Between a stiff sheet and the lining of a glove's back panel there has to be a cushion, which also makes room for what is fastened to the sheet's underside. The datum is where the panel's centre line meets its rear edge, 23 mm from that edge's little-finger end, x forward and y to the thumb; the panel is 202 mm long, 47.5 mm wide at the rear and about 95 mm over the hand. These are sizes of the flat pattern; when worn, the panel lies on a cone of 20° half angle, whose apex is 132 mm behind the rear edge. Three straps, up to 2 mm thick and 34 mm wide, enter from each side at x = 20, 55.5 and 91 and end 5 mm from the centre line. One more, 28 mm wide, enters from the little-finger side at x = 152 and ends at y = -23. Between the sheet and the rearmost strap on each side lies one end of a pull loop, webbing 10 mm wide and 1 mm thick, at y = 13 and y = -13 and from x = 10 to 34. Rivet heads of 8 mm stand 0.7 mm proud at (119, 41.5) and (122, -29). It lies close to sweating skin and is washed by hand. We need 400 a year.

Spacer knit suits this layer: it cushions, lets air through and dries after washing. I make it 2 mm thick, the same as the thickest strap, so that the lining runs level from pad to strap. Only over the pull loop's ends does it stand out, by up to 1 mm.

The three straps on each side are only 1.5 mm apart, and strips that narrow would tear. One long notch a side takes all three and leaves a spine 9.2 mm wide down the middle. The fourth strap has a notch of its own. All notches have 0.4 mm of play round the straps. If the long notches ended with that play behind the rearmost straps too, they would stop 2.6 mm short of the rear edge. That would leave a strip on each side which would tear too, as the edge seam would run only 0.4 mm from its cut edge. So both notches run out through the rear edge, and there the seam catches only the spine.

The rivet heads sit in round windows of 8.8 mm, where the 2 mm pad keeps them off the skin. The outer edge follows the panel's outline, so the edge seam catches the pad everywhere outside the notches. One cut makes the outline, notches and windows.

CAD program (FreeCAD, mm):

```python
"""Pad."""

import math

import FreeCAD as App
import Part
from FreeCAD import Vector

CONE, APEX = 20, 132  # half angle; how far the apex lies behind the rear edge
PLY, PAD_T = 1, 2  # outer panel, stiffener and lining; the pad, in whose layer the straps' roots lie
PANEL = [(0, -23, 8), (44, -25.5, 200), (84, -26.5, 60), (129, -44, 50), (191, -48, 20), (202, -8, 120), (205.5, 48, 16),
         (165, 48.5, 120), (121, 55.5, 22), (106, 41.5, 20), (44, 24.5, 110), (0, 24.5, 8)]  # flat pattern: x, across, corner radius
CUT_PLAY = 0.4  # round what passes through a ply
RIVETS = [(119, 41.5), (122, -29)]
RIVET_HEAD_D = 8
STRAP_W = 34
STRAP_FIRST = 20
STRAP_PITCH = 35.5
ROOT_Y = 5  # the cuffs' roots end so far from the crown
PALM_END_Y = -23  # where the palm strap's root ends
PALM_BAND_X, PALM_BAND_W = 152, 28  # it ends behind the knuckles, so that they bend fully, and leaves the thumb's web bare
SIN, COS = (f(math.radians(CONE)) for f in (math.sin, math.cos))


def on_panel(x, across, lift=0):
    """The place of a point of the panel's flat pattern, lifted off the outer face."""
    reach, turn = math.hypot(x + APEX, across), math.atan2(across, x + APEX) / SIN
    axis = Vector(COS, 0, -SIN)
    radial = Vector(SIN, 0, COS) * math.cos(turn) + Vector(0, math.sin(turn), 0)
    ruling, normal = axis * COS + radial * SIN, radial * COS - axis * SIN
    return Vector(-APEX, 0, 0) + ruling * reach + normal * lift


def pattern(corners):
    """A flat outline from corners (x, y, radius)."""
    points = [Vector(x, y, 0) for x, y, r in corners]
    arcs = []
    for i, (x, y, r) in enumerate(corners):
        p = points[i]
        back = (points[i - 1] - p).normalize()
        ahead = (points[(i + 1) % len(points)] - p).normalize()
        half = back.getAngle(ahead) / 2
        reach = r / math.tan(half)
        middle = p + (back + ahead).normalize() * (r / math.sin(half) - r)
        arcs.append((p + back * reach, middle, p + ahead * reach))
    edges = []
    for i, arc in enumerate(arcs):
        edges.append(Part.makeLine(arcs[i - 1][2], arc[0]))
        edges.append(Part.Arc(*arc).toShape())
    return Part.Face(Part.Wire(edges))


def laid_on_cone(flat, low, thickness):
    """A flat pattern laid on the panel's cone, from low to low + thickness over the outer face."""
    def plan(wire, lift):
        edges = []
        for e in wire.OrderedEdges:
            first, last = e.FirstParameter, e.LastParameter
            row = [e.firstVertex().Point]
            row += [e.valueAt(first + (last - first) * k / 6) for k in range(1, 6)]
            row.append(e.lastVertex().Point)
            base, points = ([Vector(p.x, p.y, -40) for p in (on_panel(q.x, q.y, h) for q in row)] for h in (low, lift))
            # both skins share the spacing of the lower one, so that their outlines correspond
            spacing = [0.0]
            for a, b in zip(base, base[1:]):
                spacing.append(spacing[-1] + a.distanceToPoint(b))
            curve = Part.BSplineCurve()
            curve.interpolate(Points=points, Parameters=spacing)
            edges.append(curve.toShape())
        return Part.Wire(edges)

    def skin(lift):
        outline = Part.makeFace([plan(w, lift) for w in flat.Wires], "Part::FaceMakerBullseye")
        prism = outline.extrude(Vector(0, 0, 50))
        apex, axis = Vector(-APEX, 0, 0), Vector(COS, 0, -SIN)
        line = Part.makeLine(Vector(-20, 0, lift), Vector(220, 0, lift))
        line.rotate(apex, axis, -60)
        return line.revolve(apex, axis, 120).common(prism).Faces[0]

    lower, upper = skin(low), skin(low + thickness)
    faces = [lower, upper]
    for e in lower.Edges:
        over = min(upper.Edges, key=lambda u: u.CenterOfMass.distanceToPoint(e.CenterOfMass))
        faces.append(Part.makeRuledSurface(e, over))
    shell = Part.makeCompound(faces)
    shell.sewShape(1e-3)
    solid = Part.Solid(shell.Shells[0])
    if solid.Volume < 0:
        solid.reverse()
    return solid


def pad_pattern():
    """It is notched for the roots of the cuffs, down to a spine between them, and for the palm strap's."""
    cuffs_l = 2 * (STRAP_FIRST + 2 * STRAP_PITCH) + STRAP_W  # centred on the rear edge, so that no strip is left along it
    notches = [(0, cuffs_l, -ROOT_Y), (0, cuffs_l, ROOT_Y), (PALM_BAND_X, PALM_BAND_W, PALM_END_Y)]
    cuts = []
    for x, length, end_y in notches:
        y = end_y - math.copysign(CUT_PLAY, end_y)
        corner = Vector(x - length / 2 - CUT_PLAY, y if end_y > 0 else y - APEX, 0)
        cuts.append(Part.makePlane(length + 2 * CUT_PLAY, APEX, corner))
    for x, y in RIVETS:
        cuts.append(Part.Face(Part.Wire(Part.makeCircle(RIVET_HEAD_D / 2 + CUT_PLAY, Vector(x, y, 0)))))
    return pattern(PANEL).cut(cuts).Faces[0]


result = laid_on_cone(pad_pattern(), -2 * PLY - PAD_T, PAD_T)
Part.show(result)
```
